- Outer shell of a cabinet door, one of a left and right pair that meet at the middle.
- Datum: cabinet centre plane (x), front faces of its posts (y, rearward), ground (z).
- Covers an opening from z 90 to z 670, out to x 580. The cabinet's outside is at x 600; a fascia above ends at z 693, with its front at y -21.
- The back stops at y -3, against 3 mm pads on the cabinet's front.
- A lining, 594.6 x 613.6, fits inside and closes the back. It holds two hinge cups, 14 deep from the back.
- Recessed pull at x 45, z 382, upright: body 82 x 26 (27 with its lean), flange 90 x 35, pocket 14 deep. Its barbs catch 1.55 behind the flange.
- Swings 100 degrees; about 12 N at the pull.
- Wiped with detergent, bleach or ethanol.
- 1,200 a year, without press dies.

The shell has to hide the hinge cups and the pull's pocket, and one piece should serve both hands. It is a tray of 1.2 mm DC01, laser cut, folded and powder coated.

- **Face, 597 x 616 mm:** leaves 3 mm between the doors and 3 mm under the fascia, and stays 1.5 mm inside the cabinet's outer face.
- **Edges, 18 mm deep:** the front lies flush with the fascia. A 14 mm hinge cup then ends 2.8 mm behind the front sheet, and the pull's pocket ends 2.8 mm short of the lining.
- **Lining:** the inside measures 594.6 x 613.6 mm, so the lining nests in it and can be welded round the edge.
- **Pull opening, 82.4 x 27.4 mm:** the pull's flange covers its edge by 3.8 mm all round. Sheet and two 0.08 mm coats make 1.36 mm, within the barbs' 1.55.
- **Handing:** the opening is at mid-height, so the same door turned by 180 degrees fits the other side.

The part in FreeCAD (millimetres):

```python
"""Door, lying on its front face, whose centre is the origin (the brief's x 300, y -21, z 382).
For the right door x runs to the cabinet's middle, y up and z to the rear."""

import FreeCAD as App
import Part
from FreeCAD import Vector
import math

T = 1.2  # all steel panels; every bend has an inside radius of one thickness
UP = Vector(0, 0, 1)
DOOR_T, DOOR_W, DOOR_H, GAP = 18, 597, 616, 3
PULL_L = 90
PULL_W = 35
PULL_RIM = 4
PULL_X = 45


def fold(x, start, height, t):
    """A bend and its upright wall, from x outwards and from -start to start along y."""
    c = math.sqrt(0.5)
    y = -start
    outer = Part.Arc(
        Vector(x, y, 0),
        Vector(x + 2 * t * c, y, 2 * t * (1 - c)),
        Vector(x + 2 * t, y, 2 * t),
    ).toShape()
    wall = Part.makePolygon([
        Vector(x + 2 * t, y, 2 * t),
        Vector(x + 2 * t, y, height),
        Vector(x + t, y, height),
        Vector(x + t, y, 2 * t),
    ])
    inner = Part.Arc(
        Vector(x + t, y, 2 * t),
        Vector(x + t * c, y, t * (2 - c)),
        Vector(x, y, t),
    ).toShape()
    close = Part.makeLine(Vector(x, y, t), Vector(x, y, 0))
    profile = Part.Wire([outer] + wall.Edges + [inner, close])
    return Part.Face(profile).extrude(Vector(0, 2 * start, 0))


def pan(length, width, height, t=T):
    """A sheet on z = 0, to outside sizes, whose edges are folded up."""
    x, y = length / 2 - 2 * t, width / 2 - 2 * t
    sheet = Part.makeBox(2 * x, 2 * y, t, Vector(-x, -y, 0))
    edges = []
    for a in (0, 90, 180, 270):
        reach, start = (y, x) if a % 180 else (x, y)
        edges.append(fold(reach, start, height, t).rotated(Vector(0, 0, 0), UP, a))
    return sheet.multiFuse(edges).removeSplitter()


def pierce(part, x, y, length, width, depth=5):
    """Cuts a rectangular hole, centred on x and y, with its length along y."""
    corner = Vector(x - width / 2, y - length / 2, -depth)
    return part.cut(Part.makeBox(width, length, 2 * depth, corner))


PULL_HOLE = (PULL_L - 2 * PULL_RIM + 0.4, PULL_W - 2 * PULL_RIM + 0.4)

door = pan(DOOR_W, DOOR_H, DOOR_T)
door = pierce(door, (DOOR_W + GAP) / 2 - PULL_X, 0, *PULL_HOLE)

result = door
Part.show(result)
```
